At the right of a clean-room gas panel, eight pipes run down the wall, 50 mm in front of a wall-mounted strut. This part brings the pipe clamps forward to them. 400 are needed a year.

- Behind it: a strut 360 long and 41 wide, with M10 nuts at 100 and 250 mm from its left end.
- Pipes cross at 54 mm from that end, then every 38 mm, up to 320. Their axes must lie 9 mm in front of this part's face.
- Clamps are the standard strut kind. They hook behind a lip 7.5 deep beside a 22 mm mouth, and their saddles clip over a 41 mm width.
- Bought plugs, 37 x 31.5 mm, close both ends.
- A neighbouring plate begins 12 mm left of the strut's end.
- The pipes weigh 50 N in all. The room is wiped down.

The pipe axes and the 9 mm under them leave 41 mm of depth, and the clamps ask for a 41 mm width with a 22 mm mouth. That is a strut section, here in 2 mm 304. Each lip curls through 180° round a 2.75 mm inside radius and ends in a straight leg of only 2.75 mm, too short for a brake's ordinary dies. So the rail is cut from roll-formed slotted strut of this section, starting midway between two slots, and drilled for its bolts. That needs no special tooling at 400 a year, and stainless needs no coating that could flake.

The length is 360 mm, matching the strut behind. The outermost clamps then sit 54 and 40 mm from the ends, clear of the end plugs.

Two 11 mm holes at 100 and 250 mm take the M10 bolts. They lie midway between the 28 x 14 mm slots, which repeat every 50 mm, so 5.5 mm of metal remains on each side of a hole. The 22 mm mouth lets a 20 mm washer through to the web. The edges are curled inward into lips 7.5 mm deep, which the clamps hook behind.

The model, in FreeCAD:

```python
"""Front rail."""

import math
import FreeCAD as App
import Part
from FreeCAD import Vector

RAIL, RAIL_T, RAIL_MOUTH, RAIL_LIP = 41, 2, 22, 7.5
RAIL_CURL = (RAIL - RAIL_MOUTH) / 4  # outside radius of the lips
SHORT_RAIL_L = 360
SLOT_L, SLOT_W, SLOT_PITCH = 28, 14, 50
FRONT_BOLT_X = (100, 250)
CLEAR = {1.6: 1.8, 2: 2.2, 4: 4.5, 5: 5.5, 10: 11}  # clearance holes by screw size


def outline(*points):
    """A closed face. (x, y, z) is reached by a line; a pair of points is an arc's middle and end."""
    edges = []
    start = points[0]
    for point in points[1:] + points[:1]:
        if isinstance(point, tuple):
            middle, end = point
            edges.append(Part.Arc(start, middle, end).toShape())
        else:
            end = point
            edges.append(Part.LineSegment(start, end).toShape())
        start = end
    return Part.Face(Part.Wire(edges))


def rail_section():
    """Half of the section, on the +y side."""
    side, mouth, curl = RAIL / 2, RAIL_MOUTH / 2, RAIL_CURL
    crown, lip = RAIL - curl, RAIL - RAIL_LIP
    bend = 2 * RAIL_T  # outside radius of the bottom corners
    c = math.sqrt(0.5)

    def p(y, z):
        return Vector(0, y, z)

    def bend_middle(r):
        return p(side - bend + r * c, bend - r * c)

    return outline(
        p(0, 0),
        p(side - bend, 0),
        (bend_middle(bend), p(side, bend)),
        p(side, crown),
        (p(mouth + curl, RAIL), p(mouth, crown)),
        p(mouth, lip),
        p(mouth + RAIL_T, lip),
        p(mouth + RAIL_T, crown),
        (p(mouth + curl, RAIL - RAIL_T), p(side - RAIL_T, crown)),
        p(side - RAIL_T, bend),
        (bend_middle(bend - RAIL_T), p(side - bend, RAIL_T)),
        p(0, RAIL_T),
    )


def rail_slots(length):
    return [(SLOT_PITCH * (k + 0.5), 0) for k in range(length // SLOT_PITCH)]


def slot(x, y):
    r = SLOT_W / 2
    h = SLOT_L / 2 - r
    face = outline(
        Vector(x - h, y - r, 0),
        Vector(x + h, y - r, 0),
        (Vector(x + h + r, y, 0), Vector(x + h, y + r, 0)),
        Vector(x - h, y + r, 0),
        (Vector(x - h - r, y, 0), Vector(x - h, y - r, 0)),
    ) if False else Part.Face(Part.Wire([
        Part.LineSegment(Vector(x - h, y - r, 0), Vector(x + h, y - r, 0)).toShape(),
        Part.Arc(Vector(x + h, y - r, 0), Vector(x + h + r, y, 0), Vector(x + h, y + r, 0)).toShape(),
        Part.LineSegment(Vector(x + h, y + r, 0), Vector(x - h, y + r, 0)).toShape(),
        Part.Arc(Vector(x - h, y + r, 0), Vector(x - h - r, y, 0), Vector(x - h, y - r, 0)).toShape(),
    ]))
    return face.extrude(Vector(0, 0, RAIL_T))


length = SHORT_RAIL_L
hole = CLEAR[10]
xs = FRONT_BOLT_X

half = rail_section().extrude(Vector(length, 0, 0))
part = half.fuse(half.mirror(Vector(0, 0, 0), Vector(0, 1, 0))).removeSplitter()
part = part.cut([slot(x, y) for x, y in rail_slots(length)])
part = part.cut([Part.makeCylinder(hole / 2, RAIL_T, Vector(x, 0, 0)) for x in xs])

result = part
Part.show(result)
```
